- Job: closes and opens a gripper. A turning nut drives this part up and down; it must not turn itself, though the gripper below turns freely.
- Datum: the nut's top face, gripper shut; heights are plus upward.
- Nut: bronze, 10 × 2 thread, from 0 to −20.8 mm.
- Slider that stops rotation: foot at +36.5, 7 mm high, 7 mm bore, with a 3 mm cross pin at half height. A buffer hangs at +44.5.
- Sleeve of the gripper's crosshead: 8.5 mm bore, from −28.2 to −106.5. It is pushed down from its top end to open.
- Thrust bearing under the sleeve: 8 mm bore, 5 mm thick. It is pulled up to close.
- The surrounding bore is 15 mm.
- Travel: 35 mm down from shut.
- Load: 1,700 N pull in use, 2,100 N with the motor stalled.
- Greased, with some damp. 600 a year.

Pull, push and drive all lie on one axis, so I make screw and rod in one piece, 164 mm long, turned from stainless 303.

The thread is 58.5 mm long. That covers the 20.8 mm nut plus 35 mm of travel, with a little over at both ends, so the nut is always fully engaged.

Above it, a 7 mm end with a 3 mm cross hole carries the slider. Below it, a 12 mm collar stands 0.2 mm over the sleeve and pushes it down. The 8 mm shank runs clear in the sleeve, so side loads from the gripper do not bend the rod.

At the foot the shank ends in a shoulder and an M6 thread. A lock nut tightens on the shoulder, which leaves the thrust bearing free to turn. The thread's 4.7 mm undercut is the weakest section: 2,100 N / 17.3 mm² = 121 MPa.

The model, in CadQuery:

```python
"""Grip rod. It only pulls, through the thrust bearing, and pushes, with its collar on the sleeve.

Drawn with the gripper shut; z = 0 lies 20 mm above the nut's top face, so that face is at z = -20.
"""

import cadquery as cq

RUN = 0.04
LEAD = 0.5
SCREW_D = 10
ROD_D = 8
ROD_TOP = 23.5
ROD_THREAD_END = -42
SLIDER_H = 7
ROD_END_D, ROD_COLLAR_D, ROD_COLLAR, ROD_RELIEF = 7, 12, -48, 4
CRANK_AT = (24, -120)
CROSSHEAD_H = 13
SWIVEL_Z, SWIVEL_T = CRANK_AT[1] - CROSSHEAD_H / 2, 5

r, top, end, relief = (ROD_D - RUN) / 2, (ROD_END_D - RUN) / 2, SWIVEL_Z - SWIVEL_T, ROD_THREAD_END - ROD_RELIEF

rod = (
    cq.Workplane("XZ")
    .polyline([
        (0, ROD_TOP),
        (top - LEAD, ROD_TOP),
        (top, ROD_TOP - LEAD),
        (top, ROD_TOP - SLIDER_H),
        (SCREW_D / 2 - 1, ROD_TOP - SLIDER_H),
        (SCREW_D / 2, ROD_TOP - SLIDER_H - 1),
        (SCREW_D / 2, ROD_THREAD_END),
        (3.7, ROD_THREAD_END),
        (3.7, relief),
        (ROD_COLLAR_D / 2, relief),
        (ROD_COLLAR_D / 2, ROD_COLLAR),
        (r, ROD_COLLAR),
        (r, end),
        (2.35, end),
        (2.35, end - 1.6),
        (3, end - 1.6),
        (3, end - 9 + LEAD),
        (3 - LEAD, end - 9),
        (0, end - 9),
    ])
    .close()
    .revolve(360, (0, 0), (0, 1))
)

cross_hole = (
    cq.Workplane("XZ", origin=(0, 0, ROD_TOP - SLIDER_H / 2))
    .circle(3 / 2)
    .extrude(SCREW_D, both=True)
)

result = rod.cut(cross_hole)
```
